- Joins the two clear polycarbonate halves of a ball-shaped robot from behind. It stays with one half when the other is taken off.
- Two straps share each seam, which runs over the ball from pole to pole; each is centred 45 degrees from the equator.
- Halves: inner radius 226 mm, 0.8 mm apart at the seam.
- The removable half has four screw holes per strap, 2.3 degrees from the seam's middle and 24.5 degrees apart. The M3 screws reach 3.5 mm inward from radius 225.9.
- Room: lens tips turn at radius 220. Keep 15 mm clear on each side of the equator, and 15 mm round the main axis, where a pod stands.
- Lidars look past it, so it should hide as little as possible.
- Load: 30 N per screw, pulling the halves apart.
- -20 °C to 60 °C. 20 a year.

Anything opaque here would cast a stripe into every scan, so the strap is clear polycarbonate. It also grows and shrinks with the halves it is bonded to. I form it from sheet over a dome and trim it to 290 x 28 mm.

Its outer radius is 225.95 mm, a close fit behind the 226 mm skin. Half the width is bonded to one shell half with polyurethane. That is about 315 x 13.6 mm, and 4 x 30 N puts only 0.03 MPa on it.

The other half of the width carries the screws. Polycarbonate holds a fine thread badly, so four 4 mm holes take brass M3 inserts, 4 mm long and set with heat. This sets the thickness of 4.25 mm, and the strap's inside stays 1.7 mm beyond the lens tips' radius. The holes lie 9 mm from the strap's middle, with almost 3 mm of plastic between hole and edge.

The trimmed ends stay about 16 mm from the equator and from the main axis.

The part in CadQuery (millimetres):

```python
"""Seam strap."""

import cadquery as cq

SHELL_R = 230
SHELL_WALL = 4
STRAP_THICK = 4.25
STRAP_WIDTH = 28
STRAP_LENGTH = 290
STRAP_R = SHELL_R - SHELL_WALL - 0.05
STRAP_SCREWS = 4
STRAP_STEP = 24.5
STRAP_OFFSET = 2.3
INSERT_D = 4

STRAP_HOLES = [
    cq.Location((0, 0, 0), (0, 1, 0), STRAP_STEP * (k - (STRAP_SCREWS - 1) / 2))
    * cq.Location((0, 0, 0), (1, 0, 0), STRAP_OFFSET)
    for k in range(STRAP_SCREWS)
]

strap = (
    cq.Workplane("XY")
    .box(STRAP_LENGTH, STRAP_WIDTH, SHELL_R, centered=(True, True, False))
    .intersect(cq.Workplane("XY").sphere(STRAP_R))
    .cut(cq.Workplane("XY").sphere(STRAP_R - STRAP_THICK))
)

drill = cq.Workplane("XY", origin=(0, 0, SHELL_R)).circle(INSERT_D / 2).extrude(-3 * SHELL_WALL)
for hole in STRAP_HOLES:
    strap = strap.cut(cq.Workplane(obj=drill.val().moved(hole)))

result = strap
```
